To find the zero of the forearm's roll axis, a fitter screws a probe on to a gauge cartridge, whose pin then drops into a notch in the turning wrist. The cartridge needs a holder, because a reducer lies between the fixed neck and the notch.

Heights are radii from the roll axis. Lengths are measured back from the notch.
- Notch: radius 89.5 at its mouth and 87.2 at its bottom. The wrist's skin there is drawn at about 87.
- Reducer flange: radius 107.5, from 31 to 49 mm back.
- Neck: begins 49 mm back. It has a milled flat at radius 108 with two M5 threads, 10 mm deep, 58 and 72 mm back.
- Cartridge: M8 thread 22 mm long, with a 2 mm tip below it. The pin comes out 8 mm further when probed. At rest the tip must clear the wrist by 2 to 3 mm.

Once the zero is stored, the cartridge must not shift. Expect hand forces of about 20 N, and oil mist. 1,000 a year.

The cartridge sets the thickness. Screwed home, its tip lies 24 mm below the holder's top. With the holder on the flat at 108 mm, a thickness of 8 mm puts the tip at 108 + 8 − 24 = 92 mm, which is 2.5 mm above the notch. It also gives the M8 thread 8 mm of length.

The wrist's plain skin lies too low for this. It is at about 87 mm, so the tip would clear it by about 5 mm, not 2 to 3, and the notch would hardly mark it. The wrist's designer is therefore asked for a pad 12 mm across round the notch, faced at 89.5 mm, and the strap is drawn to suit. The fitter turns the wrist until the pad lies under the strap, and only then screws the probe on: a pin that is already out would catch on the pad's side.

A straight strap then does the job: 87 × 18 × 8 mm, laser cut from S355 plate, drilled, tapped and blackened. Its flat underside passes 0.5 mm above the reducer's flange, so no step has to be milled.

The cartridge sits 49 mm beyond the neck. A hand force of 20 N there bends the strap by 20 × 49³/(3 × 206,000 × 768) = 0.005 mm, and it is stiffer still sideways, the way that counts for the zero.

Two 5.5 mm holes, 14 mm apart, take the M5 screws and keep the strap from turning.

The part in build123d (millimetres):

```python
"""Gauge holder of A4, the forearm's roll axis.

The origin is on the cartridge's axis, at the strap's underside: z = 0 is radius 108, and minus x leads back from the notch.
"""

import math
from dataclasses import dataclass
from build123d import *

PITCH = {3: 0.5, 4: 0.7, 5: 0.8, 6: 1, 8: 1.25, 10: 1.5, 12: 1.75, 16: 2, 20: 2.5, 27: 2, 78: 1.5}
FINE = 1.5  # pitch of fine threads, of which this part has none
HOLDER = 8


def up(z, x=0, y=0):
    return Plane((x, y, z), (1, 0, 0), (0, 0, 1))


def corners(width, height, *radius, x=0, y=0):
    return [(x + u * width / 2, y + v * height / 2, *radius) for u, v in ((-1, -1), (1, -1), (1, 1), (-1, 1))]


CENTRE = ((0, 0),)


def blends(points):
    """Start, middle and end of the arc at each corner (x, y, radius); a corner (x, y) is one point."""
    out = []
    for a, b, c in zip(points[-1:] + points[:-1], points, points[1:] + points[:1]):
        p = Vector(b[:2])
        if len(b) < 3:
            out.append((p,))
            continue
        u, v = (Vector(a[:2]) - p).normalized(), (Vector(c[:2]) - p).normalized()
        half = math.acos(u.dot(v)) / 2
        leg = b[2] / math.tan(half)
        out.append((p + u * leg, p + (u + v).normalized() * (b[2] / math.sin(half) - b[2]), p + v * leg))
    return out


def outline(points):
    arcs, edges = blends(points), []
    for arc, following in zip(arcs, arcs[1:] + arcs[:1]):
        if len(arc) == 3:
            edges.append(Edge.make_three_point_arc(*arc))
        if (arc[-1] - following[0]).length > 1e-5:
            edges.append(Edge.make_line(arc[-1], following[0]))
    return Wire(edges)


CUT = Mode.SUBTRACT


def pad(plane, points, height, mode=Mode.ADD):
    extrude(plane * Face(outline(points)), amount=height, dir=plane.z_dir, mode=mode)


def revolved(plane, points):
    """The solid of a half section (radius, height[, corner radius]) about the plane's normal."""
    return Solid.revolve(Plane.XZ * Face(outline(points)), 360, Axis.Z).moved(plane.location)


def boss(plane, d, height, mode=Mode.ADD, spots=CENTRE):
    with BuildSketch(plane) as sketch:
        with Locations(*spots):
            Circle(d / 2)
    extrude(sketch.sketch, amount=height, mode=mode)


@dataclass
class Holes:
    """Drilled down from a plane. The depth is that of the full diameter, or of the thread."""
    plane: Plane
    spots: list
    d: float
    depth: float
    tapped: bool = False
    through: bool = False
    reamed: bool = False
    fine: bool = False
    rise: float = 0
    countersink: float = 0

    @property
    def pitch(self):
        return FINE if self.fine else PITCH[self.d]

    @property
    def drill(self):
        return round(self.d - self.pitch + 0.001, 1) if self.tapped else self.d - (0.2 if self.d < 13 else 0.5) * self.reamed

    @property
    def drilled(self):
        return self.depth + (0 if self.through else 3 * self.pitch if self.tapped else 2 * self.reamed)

    def solids(self):
        r, core = self.d / 2, self.drill / 2
        section = [(0, self.rise), (r, self.rise), (r, -self.depth)]
        if self.countersink:
            section[1:2] = (self.countersink / 2, 0), (r, r - self.countersink / 2)
        if self.drilled > self.depth:
            section += [(core, -self.depth), (core, -self.drilled)]
        section.append((0, -self.drilled - (0 if self.through else core / math.tan(math.radians(59)))))
        return [revolved(Plane(self.plane.location * Pos(*spot)), section) for spot in self.spots]


def machine(*features):
    if features:
        add([solid for feature in features for solid in feature.solids()], mode=CUT)


def clear(screw):
    return {3: 3.4, 4: 4.5, 5: 5.5, 6: 6.6, 8: 9, 10: 11, 12: 13.5, 16: 17.5}[screw]


A4_HOLDER_SPOTS = [(-58, 0), (-72, 0)]


@dataclass
class Flat:
    """Cut from sheet: an outline, windows, round holes as (diameter, spots), and what is machined afterwards."""
    thickness: float
    points: list
    windows: list = ()
    holes: list = ()
    cuts: list = ()


def gauge_holder(spots):
    """A strap that carries a zeroing cartridge across a reducer."""
    length = 15 - spots[-1][0]
    return Flat(HOLDER, corners(length, 18, 4, x=8 - length / 2),
                cuts=[Holes(up(HOLDER), spots, clear(5), HOLDER, through=True), Holes(up(HOLDER), CENTRE, 8, HOLDER, tapped=True, through=True)])


piece = gauge_holder(A4_HOLDER_SPOTS)

with BuildPart() as part:
    pad(Plane.XY, piece.points, piece.thickness)
    for window in piece.windows:
        pad(Plane.XY, window, piece.thickness, CUT)
    for d, spots in piece.holes:
        boss(Plane.XY, d, piece.thickness, CUT, spots)
    machine(*piece.cuts)

result = part.part
```
